Behind the head of a tilting welding table, a motor and a moving arch of cables stick out. They need a cover; this part is its back, top and bottom, and two side sheets are welded to it. Heights count from the tilt axis, depths from the head's rear plate.

- The rear plate is 328 mm wide, 340 mm with the 6 mm skin welded round it. Its upper corners slope at 45°: at +210 mm it is only 247 mm wide, 264 mm with the skin. Its opening is 256 mm wide and runs from -230 to +130 mm.
- M6 threads in it: two at +202 mm and two at -304 mm, each pair 120 mm apart.
- Motor: 130 mm square, centred at -98 mm, 110 mm deep.
- Cables: up to 112 mm deep at +40 mm, and 60 mm deep at +95 mm. They move.
- Spatter and dust from above. Taken off for service.
- 60 a year.

One strip of 2 mm DC01, laser cut and folded five times, covers back, top and bottom without a seam, and needs no tool but the brake.

The back stands 172 to 168 mm deep. That gives the motor some 60 mm of air and the cables room to swing. Above +10 mm less depth is needed, so the sheet slopes in over two folds and meets the plate at +188 mm; dust slides off it. At the bottom it returns square at -290 mm, well below the opening.

Flanges 22 mm wide lie flat on the rear plate at both ends. Two 6.6 mm holes in each take the screws, so the hood comes off with four. The upper flange's outer corners are cut at 45° by 15 mm. Left square, they would reach 9.5 mm past the plate's sloping edge at +210 mm, over the weld and 1 mm past the head. The cut keeps them 4 mm inside that edge, so that the flange lies flat.

It is 266 mm wide, which covers the opening by 5 mm on each side. The lower corners are cut at 45° by 50 mm, and the side sheets follow that line.

The model, in CadQuery:

```python
"""Tilt hood wrap. y runs up from the tilt axis, z out from the head's rear plate."""

import cadquery as cq

CLEAR = {3: 3.4, 4: 4.5, 5: 5.5, 6: 6.6, 8: 9, 10: 11, 12: 13.5, 16: 18}
Z = cq.Vector(0, 0, 1)
HOOD_T, HOOD_R, HOOD_FLANGE = 2, 2, 22
HOOD_SCREW_SPAN = 120
HEAD = (165, 340)
TILT_HOOD = [(188, 0), (130, 86), (10, 168), (-290, 172), (-290, 0)]
TILT_HOOD_W = 270
TILT_HOOD_CHIN = 50
TILT_HOOD_CORNER = 15  # cut off the upper flange's corners, where the rear plate slopes away


def outline(*points):
    """A polygon; a third number at a point rounds that corner."""
    corners = [p[:2] for p in points]
    sketch = cq.Sketch().polygon([*corners, corners[0]])
    for p in points:
        if len(p) > 2:
            sketch = sketch.reset().vertices(cq.selectors.NearestToPointSelector((p[0], p[1], 0))).fillet(p[2])
    return sketch.reset()


def folded(points, t, r):
    """The section of a bent sheet: one side follows the points, the metal lies to its left, and r is the inner radius."""
    spots = [cq.Vector(*p) for p in points]
    ways = [(b - a).normalized() for a, b in zip(spots, spots[1:])]
    near, far = [], []
    for spot, before, after in zip(spots, ways[:1] + ways, ways + ways[-1:]):
        other = spot + Z.cross(before + after) * (t / (1 + before.dot(after)))
        turn = before.cross(after).z
        radii = ((), ()) if abs(turn) < 1e-9 else ((r + t,), (r,)) if turn > 0 else ((r,), (r + t,))
        near.append((spot.x, spot.y, *radii[0]))
        far.append((other.x, other.y, *radii[1]))
    return outline(*near, *far[::-1])


TILT_HOOD_SCREWS = [(x, y) for x in (-HOOD_SCREW_SPAN / 2, HOOD_SCREW_SPAN / 2) for y in (TILT_HOOD[0][0] + 14, TILT_HOOD[-1][0] - 14)]

(top, _), (low, _), half = TILT_HOOD[0], TILT_HOOD[-1], TILT_HOOD_W / 2 - HOOD_T
chin = half - TILT_HOOD_CHIN
section = folded([(low - HOOD_FLANGE, 0), *TILT_HOOD[::-1], (top + HOOD_FLANGE, 0)], HOOD_T, HOOD_R)
flank = [(chin, 2 * low), (chin, low + 6), (half, low + 6 + TILT_HOOD_CHIN, HOOD_R + 1),
         (half, top + HOOD_FLANGE - TILT_HOOD_CORNER), (half - 2 * TILT_HOOD_CORNER, top + HOOD_FLANGE + TILT_HOOD_CORNER)]
front = outline(*flank, *[(-x, *rest) for x, *rest in flank[::-1]])

wrap = (
    cq.Workplane("YZ")
    .placeSketch(section)
    .extrude(half, both=True)
    .intersect(cq.Workplane("XY").placeSketch(front).extrude(HEAD[1]))
    .copyWorkplane(cq.Workplane("XY", origin=(0, 0, HOOD_T)))
    .pushPoints(TILT_HOOD_SCREWS)
    .hole(CLEAR[6], HOOD_T)
)

result = wrap
```
